- Bottom support of a vertical ball screw on a carriage plate, and seat of the slide's lower buffer.
- Datum: the screw's axis; x away from the plate, y across.
- Seat: a milled recess in the plate at x = -31, 118 mm wide and 24 mm high, with M6 threads at y = ±46. Screws can only be driven from the front, along x.
- The slide passes in front at x = 30; its rail blocks pass at y = ±56.
- Bearing 6203 (17 x 40 x 12), sliding 1.5 mm each way as the screw warms. The screw above it is 22 mm across.
- A cap with a 1.5 mm nose closes it from below, on M4 screws at y = ±24.5.
- The buffer has an M6 stud at x = -18, y = 38, on top. Drive and weight press on it with up to 5.5 kN.
- 40 a year.

Space settles the outline: 110 mm wide leaves 1 mm to each passing rail block, and x = 28 leaves 2 mm to the slide. A sawn 6061-T6 bar needs only a faced foot, a bore and drilled holes.

The fixing screws run through the whole block from its front edge. Their heads sink 11 mm, out of the slide's way, which leaves a 48 mm grip. At 20 mm thick, the edge holds an 11 mm counterbore with 4.5 mm of metal on each side.

The bearing bore is 16.5 mm deep: 12 for the bearing, 1.5 for the cap's nose and 3 of float. A 33 mm opening above passes the screw and leaves a shoulder.

The buffer sits only 13 mm from the seat, but near one screw. That screw takes 91% of the load: 5.0 kN in shear, and 5.5 x 13 / 10 x 0.91 = 6.5 kN in tension. On 20 mm² that combines to about 540 N/mm², so the screws must be class 10.9 or better, which leaves room for their preload.

The part in CadQuery (millimetres):

```python
"""Z tail block."""

import math
import cadquery as cq


def row(count, pitch, middle=0):
    return [middle + (k - (count - 1) / 2) * pitch for k in range(count)]


def ring(diameter, angles=(45, 135, 225, 315)):
    return [(diameter / 2 * math.cos(math.radians(a)), diameter / 2 * math.sin(math.radians(a))) for a in angles]


PITCH = {3: 0.5, 4: 0.7, 5: 0.8, 6: 1, 8: 1.25, 10: 1.5, 12: 1.75, 16: 2, 24: 3}
CLEAR = {3: 3.4, 4: 4.5, 5: 5.5, 6: 6.6, 8: 9, 10: 11}
SINK = {5: 10, 6: 11, 8: 15}
LEAD_IN = 0.5
SCREW_OFF = 30
BEARING_D = 40
BEARING_W = 12
SHOULDER_D = 33
TAIL_T = 20
TAIL_Z = 3
TAIL_FLOAT = 1.5
CAP_HOLES = ring(49, (90, 270))
TAIL_BORE = TAIL_Z + BEARING_W + TAIL_FLOAT
Z_BUFFER_AT = (-18, 38)
Z_TAIL_W, Z_TAIL_BACK, Z_TAIL_SCREWS, Z_TAIL_GRIP = 110, 28, row(2, 92), 48
Z_TAIL_SUNK = 1
Z_TAIL_FOOT = SCREW_OFF + Z_TAIL_SUNK


def tapped(face, points, size, depth):
    """Blind threads, with the tap drill's run-out under them."""
    return face.pushPoints(points).cboreHole(size - PITCH[size], size, depth, depth + 2 * PITCH[size])


def sunk(face, points, size, depth, through):
    """Clearance holes that sink a cap screw's head."""
    return face.pushPoints(points).cboreHole(CLEAR[size], SINK[size], depth, through)


def tail_seat(block):
    """The floating bearing's seat and its cap's threads, from the underside of a block."""
    block = block.faces("<Z").workplane(origin=(0, 0, 0)).hole(BEARING_D, TAIL_BORE)
    block = block.faces("<Z").edges("%CIRCLE").chamfer(LEAD_IN)
    block = block.faces("<Z").workplane(origin=(0, 0, 0)).hole(SHOULDER_D, TAIL_T)
    return tapped(block.faces("<Z").workplane(origin=(0, 0, 0)), CAP_HOLES, 4, 13)


block = cq.Workplane("XY", origin=(-Z_TAIL_FOOT, 0, 0)).box(
    Z_TAIL_FOOT + Z_TAIL_BACK, Z_TAIL_W, TAIL_T, centered=(False, True, False)
)
block = tail_seat(block)
block = tapped(block.faces(">Z").workplane(origin=(0, 0, TAIL_T)), [Z_BUFFER_AT], 6, 12)
block = sunk(
    block.faces(">X").workplane(origin=(Z_TAIL_BACK, 0, TAIL_T / 2)),
    [(y, 0) for y in Z_TAIL_SCREWS],
    6,
    Z_TAIL_FOOT + Z_TAIL_BACK - Z_TAIL_GRIP,
    Z_TAIL_FOOT + Z_TAIL_BACK,
)

result = block
```
